Needed: the small gear that turns the robot's turret.

It drives a 100-tooth spur gear of module 2.5 with a 20 degree pressure angle, whose teeth stand between 463 and 487 mm above the floor. The centres are 150 mm apart, held within 0.1 mm. The motor's shaft points up, 20 mm in diameter, with a shoulder at 438 mm, a circlip just above 488 mm and a key 6 mm wide and 45 mm long between them.

The turret is rated at 400 N m and sees 600 N m before the motor's brake slips. It moves slowly, at 15 degrees a second at most, and often reverses. The gears sit under the deck, greased and out of the rain. We build 12 robots a year with one of these in each.

The 150 mm centres and the 100-tooth gear fix 20 teeth, enough to avoid undercutting at 20 degrees. At 600 N m on the turret the teeth carry 600/0.125 = 4,800 N. Over 24 mm of shared face that is about 250 MPa at the tooth root (4,800/(24 × 2.5 × 0.32)), so the pinion is hobbed from quenched and tempered 42CrMo4.

The teeth are 28 mm long, from 460 to 488 mm, and overlap the gear by 3 mm below and 1 mm above, so small height errors cost no contact. Below them a plain 38 mm hub fills the space down to the shaft's shoulder and makes the bore 50 mm long, so that it covers the whole key.

The keyway still leaves 9 mm of steel under the tooth roots. Each tooth is thinned by 0.25 mm, so that the 0.1 mm centre error can't bind the mesh.

The model, in FreeCAD:

```python
"""Slew pinion."""

import math
import FreeCAD as App
import Part
from FreeCAD import Vector

KEY = {16: (5, 5, 3, 2.3), 20: (6, 6, 3.5, 2.8), 35: (10, 8, 5, 3.3)}
MODULE = 2.5
PINION_TEETH = 20
BACKLASH = 0.25
PINION_Z = (438, 460, 488)


def sin(angle):
    return math.sin(math.radians(angle))


def cos(angle):
    return math.cos(math.radians(angle))


def tan(angle):
    return math.tan(math.radians(angle))


def polar(radius, angle):
    return Vector(radius * cos(angle), radius * sin(angle), 0)


def line(start, end):
    return Part.LineSegment(start, end).toShape()


def arc(start, middle, end):
    return Part.Arc(start, middle, end).toShape()


def keyway(shaft, z0, z1):
    width, _, _, depth = KEY[shaft]
    return Part.makeBox(shaft / 2 + depth, width, z1 - z0, Vector(0, -width / 2, z0))


def gear_face(teeth):
    """Involute teeth of 20 degrees, one of them on +x."""
    pitch_r = MODULE * teeth / 2
    base, root, tip = pitch_r * cos(20), pitch_r - 1.25 * MODULE, pitch_r + MODULE

    def half(radius):
        roll = math.acos(min(base / radius, 1))
        return math.degrees((math.pi * MODULE / 2 - BACKLASH) / 2 / pitch_r + tan(20) - math.radians(20) - math.tan(roll) + roll)

    low, step, edges = max(base, root + 0.3 * MODULE), 360 / teeth, []
    foot = half(low) + math.degrees(0.2 * MODULE / root)
    for a in (k * step for k in range(teeth)):
        right, left = (
            [polar(root, a + s * foot)] + [polar(r, a + s * half(r)) for r in (low, (low + tip) / 2, tip)]
            for s in (-1, 1)
        )
        edges.append(line(right[0], right[1]))
        edges.append(arc(right[1], right[2], right[3]))
        edges.append(arc(right[3], polar(tip, a), left[3]))
        edges.append(arc(left[3], left[2], left[1]))
        edges.append(line(left[1], left[0]))
        edges.append(arc(*(polar(root, a + b) for b in (foot, step / 2, step - foot))))
    return Part.Face(Part.Wire(edges))


hub, low, high = PINION_Z
pinion = gear_face(PINION_TEETH).translated(Vector(0, 0, low)).extrude(Vector(0, 0, high - low))
pinion = pinion.fuse(Part.makeCylinder(38 / 2, low - hub, Vector(0, 0, hub)))
pinion = pinion.cut(Part.makeCylinder(20 / 2, high - hub, Vector(0, 0, hub)))
pinion = pinion.cut(keyway(20, hub, high))

result = pinion
Part.show(result)
```
